- Needed: 100,000 a year, two per toy.
- Job: carry a drumming arm of about 5 g on a fixed steel rod, 2.0 mm in diameter, and keep the arm off the body.
- The arm's plate is 0.5 mm steel with a 3.05 mm hole. Datum: its inner face, on the rod's axis.
- The toy's painted side lies 2.0 mm inward of that face. The arm must not rub on it.
- A moving crank pin comes within 5.0 mm of the axis.
- Outside the plate there is free room inside a sleeve.
- The arm swings about 18° and drops 36 times per winding, for 500 windings. If someone holds it down, the pin pushes with about 4 N, 7.5 mm from the axis.
- The hand is 32 mm from the axis and should not wobble visibly.
- No soldering or welding.

Wobble decides the length. Leaving aside any support from the sleeve, 0.1 mm of play on the rod would let the bare 0.5 mm plate tilt about 11°. The bush bears over 2.5 mm, which brings the tilt down to 2.3°, or 1.3 mm at the hand.

The body is 4.2 mm in diameter and 1.6 mm long. It fills most of the 2.0 mm beside the toy's flank, leaves 0.4 mm, and meets the flank before the arm can. Its radius of 2.1 mm is well inside the crank pin's path.

A 3.0 mm spigot goes through the plate and is staked to a lip 3.6 mm across and 0.4 mm high. This needs a soft metal that also runs well on steel, so the bush is cartridge brass. Heading from wire and piercing the 2.1 mm bore wastes little at 100,000 a year. A 0.3 mm chamfer takes the edge off the end that faces the paint.

The part in OpenSCAD (millimetres):

```openscad
// Shoulder bush.

$fn = 96;

STEEL = 0.5;  // thickness of the arm's plate
ARM_WIRE = 2.0;  // diameter of the fixed rod
PLAY = 0.1;  // the rod in the bore, on the diameter
CHAMFER = 0.3;
BUSH_D = 4.2;
BUSH_L = 1.6;
SPIGOT_D = 3.0;
STAKE_D = 3.6;
STAKE_H = 0.4;
staked = true;
eps = 0.01;

bore = ARM_WIRE + PLAY;
lip = STAKE_H * (pow(STAKE_D, 2) - pow(bore, 2)) / (pow(SPIGOT_D, 2) - pow(bore, 2));

module body() {
    rotate_extrude()
        polygon([
            [0, -BUSH_L],
            [BUSH_D / 2 - CHAMFER, -BUSH_L],
            [BUSH_D / 2, -BUSH_L + CHAMFER],
            [BUSH_D / 2, 0],
            [0, 0]
        ]);
}

module bush() {
    difference() {
        union() {
            body();
            translate([0, 0, -eps])
                cylinder(d = SPIGOT_D, h = eps + STEEL + (staked ? eps : lip));
            if (staked)
                translate([0, 0, STEEL])
                    cylinder(d = STAKE_D, h = STAKE_H);
        }
        translate([0, 0, -BUSH_L - 1])
            cylinder(d = bore, h = BUSH_L + STEEL + max(STAKE_H, lip) + 2);
    }
}

bush();
```
